Two ledges, one a side, hold down the crossmember that anchors a server lifter's ropes. The ropes pull it upward. Distances are from the mast upright's rear face and from the machine's middle plane.

- The crossmember lies on top. Its 11 mm holes for M10 screws are 15 and 50 mm behind the upright, 214 mm from the middle plane.
- The upright's rear face covers 215 to 255 mm from the middle plane.
- A side panel's inner face starts 240.9 mm from the middle plane and closes inward at 11° towards the rear.
- At assembly a 390 mm long tie is lowered between the two ledges, so keep 200 mm from the middle plane.
- Free length behind the upright: 100 mm.
- Rope pull: up to 3.2 kN a side, 58 mm ahead of the upright's rear face. Buffers add 4.0 kN, 35 mm behind it.
- The joint must not settle or loosen. 600 a year.

The pull acts ahead of the screws, so the crossmember tries to pivot about the ledge's rear end. With that end 62 mm behind the upright, the front screw is 47 mm from the pivot and the rear one 12 mm. With rope and buffer both pulling, the front screw then sees (3,200 × 120 + 4,000 × 27) × 47 / (47² + 12²) = 9.8 kN, well within an M10 of class 10.9.

The ledge is a 15 mm plate of S355, laser-cut and tapped M10 right through. That gives 15 mm of thread, one and a half diameters.

In plan it is a wedge: 38 mm wide at the upright and 26 mm at the rear, following the panel. It can therefore be welded to both neighbours and isn't a plain cantilever. Its inner edge is 203 mm from the middle plane, which leaves 8 mm beside the tie as that goes down.

The frame is powder-coated, but this top face is masked. Paint under a clamped joint creeps, and the screws would lose their tension.

The part in CadQuery (millimetres):

```python
"""Ledge. x runs rearward from 118 mm ahead of the upright's rear face, y outward from the middle plane, z up from half the thickness."""

from math import cos, radians, tan
import cadquery as cq

THICK = 15  # the crossmember is cut from the same plate
MAST_X = 60
OUTER_D = 116
LEDGE_L = 62
LEDGE_Y = 203
LEDGE_SCREWS = [(133, 214), (168, 214)]
PANEL_T = 4
PANEL_Y = 245
SPLAY = 11
MAST_REAR = MAST_X + OUTER_D / 2


def panel_y(x, inset=0):
    return PANEL_Y - (x - MAST_REAR) * tan(radians(SPLAY)) - inset / cos(radians(SPLAY))


rear = MAST_REAR + LEDGE_L
ledge = (
    cq.Workplane("XY")
    .polyline([
        (MAST_REAR, LEDGE_Y),
        (rear, LEDGE_Y),
        (rear, panel_y(rear, PANEL_T)),
        (MAST_REAR, panel_y(MAST_REAR, PANEL_T)),
    ])
    .close()
    .pushPoints(LEDGE_SCREWS)
    .circle(10 / 2)
    .extrude(THICK / 2, both=True)
)

result = ledge
```
